The crank of a wall coffee grinder joins the shaft to the knob's pin and is the part everyone sees first. We need 20,000 a year.

The shaft ends in a square, 6.1 mm across flats with corners rounded to 7.94 mm. It rises 3.4 mm from its shoulder, and an M6 stud follows. A round nut, 12.8 mm across, holds the crank down with its rim; a recess in it has room for up to 0.7 mm of the square. The knob's pin stands 90 mm from the shaft's axis. It has a 6 mm tail to be riveted through the crank, with an 11 mm collar on one side and a 9 mm rivet head on the other.

In normal use the hand pushes with up to 28 N. In a jam it is 150 N, which makes 13.5 N m at the square. Wet and greasy hands are to be expected.

A flat crank can be pierced and blanked from strip in one tool, so I make it from 3 mm steel. That leaves the square 0.4 mm proud, and the nut's rim bears on the crank.

The square hole decides the steel. In a jam, even pressure over the working halves of the four flats is 13,500 / 38.7 mm³ = 350 MPa, and play makes it worse at the corners. Soft sheet would be dented, so I take C45, quenched and tempered, then nickel plated against damp. The hole has 0.12 mm of play.

The arm is an S, 12 mm wide, with a straight middle at 22°. Rounded eyes of 15.5 mm at the shaft and 13.5 mm at the pin leave about 3.7 mm of metal round the holes. Two slots and a round hole lighten the middle. All webs and holes are wider than the strip is thick, so the punches last. The pin's hole is 6.1 mm.

CAD program (CadQuery, mm):

```python
"""Crank."""

import math
import cadquery as cq

JOURNAL_D = 7.94
CRANK_SQUARE = 6.1
FIT = 0.12
CRANK_T = 3
CRANK_R = 90
CRANK_W = 12
CRANK_SLANT, CRANK_STRAIGHT, CRANK_EYES = 22, 36, (15.5, 18, 13.5)
CRANK_HOLE, SLOT_L, SLOT_W, SLOT_PITCH = 7, 10, 4.5, 32
TAIL_HOLE = 6.1


def polar(r, degrees):
    return r * math.cos(math.radians(degrees)), r * math.sin(math.radians(degrees))


def flatted(d, across_y, across_x=None):
    """A circle with two flats, or with four."""
    flats = cq.Workplane("XY").rect(across_x or d + 1, across_y).extrude(CRANK_T)
    return cq.Workplane("XY").circle(d / 2).extrude(CRANK_T).intersect(flats)


def crank_arm():
    """A slanted straight with an arc at each end, tangent to it."""
    dx, dy = polar(CRANK_STRAIGHT / 2, CRANK_SLANT)
    run = CRANK_R / 2 - dx
    chord = math.degrees(math.atan2(-dy, run))
    bend_r = math.hypot(run, dy) / (2 * math.sin(math.radians(CRANK_SLANT - chord)))
    # Directions from the bend's centre to its start, middle and end
    angles = (CRANK_SLANT + 90, chord + 90, 2 * chord - CRANK_SLANT + 90)
    cx, cy = polar(bend_r, angles[2])

    def bend(r):
        return [(CRANK_R - cx + x, -cy + y) for x, y in (polar(r, a) for a in angles)]

    def opposite(points):
        return [(CRANK_R - x, -y) for x, y in points]

    outer = bend(bend_r + CRANK_W / 2)
    inner = bend(bend_r - CRANK_W / 2)
    outer_2, inner_2 = opposite(outer), opposite(inner)
    return (
        cq.Workplane("XY")
        .moveTo(*outer[0])
        .threePointArc(outer[1], outer[2])
        .lineTo(*inner[2])
        .threePointArc(inner[1], inner[0])
        .lineTo(*outer_2[0])
        .threePointArc(outer_2[1], outer_2[2])
        .lineTo(*inner_2[2])
        .threePointArc(inner_2[1], inner_2[0])
        .close()
        .extrude(CRANK_T)
    )


mid = CRANK_R / 2
eyes = list(zip((0, mid, CRANK_R), CRANK_EYES))


def at_eye(edge):
    """An upright edge where the arm runs into an eye."""
    c = edge.Center()
    return abs(c.y) > 1e-4 and any(
        abs(math.hypot(c.x - x, c.y) - d / 2) < 1e-4 for x, d in eyes
    )


crank = crank_arm()
for x, d in eyes:
    crank = crank.union(cq.Workplane("XY").center(x, 0).circle(d / 2).extrude(CRANK_T))
crank = crank.edges("|Z").filter(at_eye).fillet(8)

slots = (
    cq.Workplane("XY")
    .transformed(offset=(mid, 0, 0), rotate=(0, 0, CRANK_SLANT))
    .rarray(SLOT_PITCH, 1, 2, 1)
    .rect(SLOT_L, SLOT_W)
    .extrude(CRANK_T)
    .edges("|Z")
    .fillet(1.5)
)
holes = (
    cq.Workplane("XY")
    .moveTo(mid, 0)
    .circle(CRANK_HOLE / 2)
    .moveTo(CRANK_R, 0)
    .circle(TAIL_HOLE / 2)
    .extrude(CRANK_T)
)

result = (
    crank.cut(slots)
    .cut(holes)
    .cut(flatted(JOURNAL_D + FIT, CRANK_SQUARE + FIT, CRANK_SQUARE + FIT))
)
```
